A drone's satellite receiver and compass stand on a thin rod that can be taken off for transport. This part forms the rod's foot. Datum: the floor of the socket that it drops into.

- Socket: 7.1 mm bore, 25 deep.
- A thumb screw, M3, enters through the socket's side 4 mm above the floor and reaches 3.5 mm into the part.
- Rod: solid carbon, 4 mm thick. It leaves upward on the socket's axis and must never turn in the part, or the compass loses its heading.
- Load: 60 g at 113 mm above the socket's mouth, shaken at 2.5 g.
- The compass is sensitive to magnetic metal.
- Screwed and unscrewed often, in rain. 60 a year.

A thread that is used at every outing, with only 3.5 mm of engagement, calls for steel. I choose 303 stainless: it turns well, resists rain and is hardly magnetic.

The part is 7 mm across and 25 long, so it slides into the socket and fills its depth. From the top a 4.1 mm bore goes 16 mm down for the rod, with 0.05 mm a side for glue. The bond keeps the rod from turning.

The lower 9 mm stay solid for the thumb screw. Its M3 hole is drilled from one side only, 4 mm above the foot, so the mast fits in a single heading.

The shaken receiver gives 1.5 N × 113 mm = 0.17 N m at the top. Over 16 mm of glued rod that is a pair of side forces of about 16 N.

The part in build123d (millimetres):

```python
"""Mast ferrule."""

from build123d import *

M3 = 3
M3_CORE = 2.5
TAP_DEPTH, TAP_RUNOUT = 6, 0.9  # blind M3
EDGE = 0.3
MAST_D = 4
MAST_BASE_H = 38
MAST_SCREW_Z = 17
MAST_SOCKET, MAST_PLAY, FERRULE_D, FERRULE_FOOT, FERRULE_THREAD = 25, 0.1, 7, 9, 4.3
LOW = (Align.CENTER, Align.CENTER, Align.MIN)


def along_x(x):
    return Plane.YZ.offset(x)


def tapped(depth=TAP_DEPTH):
    """A blind M3 hole, from z = 0 down."""
    drilled = depth + TAP_RUNOUT
    with BuildPart(mode=Mode.PRIVATE) as p:
        with BuildSketch(Plane.XZ):
            Polygon((0, 0), (0, -drilled - 0.3 * M3_CORE), (M3_CORE / 2, -drilled), (M3_CORE / 2, -depth), (M3 / 2, -depth), (M3 / 2, 0), align=None)
        revolve(axis=Axis.Z)
    return p.part


FERRULE_SCREW_Z = MAST_SCREW_Z - MAST_BASE_H + MAST_SOCKET

with BuildPart() as p:
    Cylinder(FERRULE_D / 2, MAST_SOCKET, align=LOW)
    chamfer(p.edges().filter_by(GeomType.CIRCLE), EDGE)
    with Locations((0, 0, MAST_SOCKET)):
        CounterSinkHole((MAST_D + MAST_PLAY) / 2, (MAST_D + MAST_PLAY) / 2 + EDGE, depth=MAST_SOCKET - FERRULE_FOOT, counter_sink_angle=90)
    with Locations(along_x(FERRULE_D / 2) * Pos(0, FERRULE_SCREW_Z)):
        add(tapped(FERRULE_THREAD), mode=Mode.SUBTRACT)

result = p.part
```
